In the foot of a welding robot, an upright motor turns the input of the main reducer through one spur stage, and this is the driven gear. The motor's pinion has 17 teeth of module 2.5, a 20° pressure angle and a 28 mm face, and runs 150 mm from the reducer's axis. The reducer's input offers a flat face out to 184 mm diameter, a spigot of 135.94 mm, 10 mm high, and six M8 threads, 17 mm deep, on a 160 mm circle. A fixed tube of 108 mm diameter passes up through the middle. The pinion gives 26 N m steadily and 62 N m at every start and stop, at up to 3,000 rpm, in oil. The gear chamber is 400 mm wide and leaves 74 mm above the input's face. One goes into each robot, 400 a year.

A centre distance of 150 mm with a 17-tooth pinion fixes 103 teeth and a 257.5 mm pitch circle. The face is 24 mm wide, so the 28 mm pinion overlaps it on both sides and small height errors don't matter.

At 62 N m the tooth force is 62 / 0.02125 = 2.9 kN. The flanks then see √(2,900 / (24 × 42.5) × 7.06 / 6.06) × 475 ≈ 870 MPa, which is too much for merely tempered steel. I use 42CrMo4, turned and hobbed, with induction-hardened teeth. The 136 mm bore is ground after hardening, so that it runs true on the spigot.

The teeth are 0.12 mm thin for backlash. Six M8 screws sit in counterbores 9 mm deep, which keeps their heads below the face.

The part in build123d (millimetres):

```python
"""Centre gear."""

import math
from collections import namedtuple
from build123d import *

LEAD_IN = 0.5
PORT = 14
FINE = {PORT: 1.5, 25: 1.5}
PITCH = {3: 0.5, 4: 0.7, 5: 0.8, 6: 1, 8: 1.25, 10: 1.5, 12: 1.75, 16: 2, 20: 2.5, 24: 3, **FINE}
CLEAR = {3: 3.4, 4: 4.5, 5: 5.5, 6: 6.6, 8: 9, 10: 11, 12: 13.5, 16: 17.5, 20: 22, 24: 26}
HEAD = {3: 5.5, 4: 7, 5: 8.5, 6: 10, 8: 13, 10: 16, 12: 18, 16: 24, 20: 30}  # ISO 4762
MODULE = 2.5
WHEEL_TEETH = 103
BACKLASH = 0.12
WHEEL_W = 24
X, Y, Z = Vector(1, 0, 0), Vector(0, 1, 0), Vector(0, 0, 1)
ORIGIN = Vector(0, 0, 0)


def polar(radius, angle, centre=(0, 0)):
    return centre[0] + radius * math.cos(math.radians(angle)), centre[1] + radius * math.sin(math.radians(angle))


Cut = namedtuple("Cut", "kind spots way d depth inner", defaults=(0, 0))


def plane(spot, way, across=None):
    return Plane(origin=spot, x_dir=across or (Y if abs(way.X) > 0.99 else X - way * way.X), z_dir=way)


def ring(centre, way, radius, count=0, start=0, angles=None):
    """Spots on a pitch circle."""
    return [plane(centre, way).from_local_coords(polar(radius, a)) for a in angles or [start + k * 360 / count for k in range(count)]]


def sunk(spots, way, m, depth, sink):
    """Counterbored clearance holes for cap screws."""
    return [Cut("drill", spots, way, CLEAR[m], depth), Cut("sink", spots, way, HEAD[m] + 1.5, sink)]


def slab(sketch, low, high, on=Plane.XY, mode=Mode.ADD, taper=0):
    return extrude(on.offset(low) * sketch, abs(high - low), dir=on.z_dir * math.copysign(1, high - low), taper=taper, mode=mode)


def machine(cuts):
    """Takes the features out of the piece that is being built: faces and counterbores, then seats, then holes."""
    for kinds in (("pad", "sink"), ("seat",), ("drill", "blind", "cone", "ream"), ("tap",)):
        tools = []
        for cut in cuts:
            if cut.kind in kinds and cut.depth and cut.spots:
                r, depth = cut.d / 2, cut.depth
                edge = {"seat": LEAD_IN, "cone": r}.get(cut.kind)
                wall = [(r + edge, 0), (r, edge), (r, depth)] if edge else [(r, 0), (r, depth)]
                if cut.kind == "tap":
                    wall += [(r - PITCH[cut.d] / 2, depth + more) for more in (0, 3 * PITCH[cut.d])]
                tool = Solid.revolve(Face(Wire.make_polygon([(u, 0, v) for u, v in [(0, 0), *wall, (0, wall[-1][1] + 0.6 * r * (cut.kind == "blind"))]])), 360, Axis.Z)
                tools += [plane(spot, cut.way if cut.kind == "pad" else -cut.way) * tool for spot in cut.spots]
        if tools:
            add(tools, mode=Mode.SUBTRACT)


def flank(teeth, module, thinner, low=1.25, high=1, angle=20):
    """An involute flank from root to tip: radius, and half the tooth's angle there."""
    pitch = module * teeth / 2
    base, root, tip = pitch * math.cos(math.radians(angle)), pitch - low * module, pitch + high * module
    roll = lambda r: math.sqrt(max(r / base, 1) ** 2 - 1) - math.acos(min(base / r, 1))
    start = max(base, root)
    radii = [root] * (root < base) + [start + (tip - start) * (k / 4) ** 1.4 for k in range(5)]
    return [(r, math.degrees((math.pi * module / 2 - thinner) / (2 * pitch) + roll(pitch) - roll(r))) for r in radii]


def gear_outline(teeth, thinner=BACKLASH, module=MODULE, **form):
    side = flank(teeth, module, thinner, **form)
    up, down = ([polar(r, way * a) for r, a in side] for way in (-1, 1))
    with BuildLine() as tooth:
        for points in (up, down):
            ThreePointArc(points[-5], points[-3], points[-1])
            if len(points) > 5:
                Line(points[0], points[1])
        Line(up[-1], down[-1])
        Line(down[0], polar(side[0][0], 360 / teeth - side[0][1]))
    return Face(Wire([edge.rotate(Axis.Z, k * 360 / teeth) for k in range(teeth) for edge in tooth.wire().order_edges()]))


Screws = namedtuple("Screws", "m radius angles")
evenly = lambda count, start=0: [start + k * 360 / count for k in range(count)]


def circle(screws, centre, way):
    return ring(centre, way, screws.radius, angles=screws.angles)


WHEEL_SCREWS = Screws(8, 80, evenly(6))
WHEEL_CUTS = [Cut("seat", [ORIGIN], -Z, 136, WHEEL_W, 120), *sunk(circle(WHEEL_SCREWS, Z * WHEEL_W, Z), Z, 8, WHEEL_W, 9)]

with BuildPart() as gear:
    slab(gear_outline(WHEEL_TEETH), 0, WHEEL_W)
    machine(WHEEL_CUTS)

result = gear.part
```
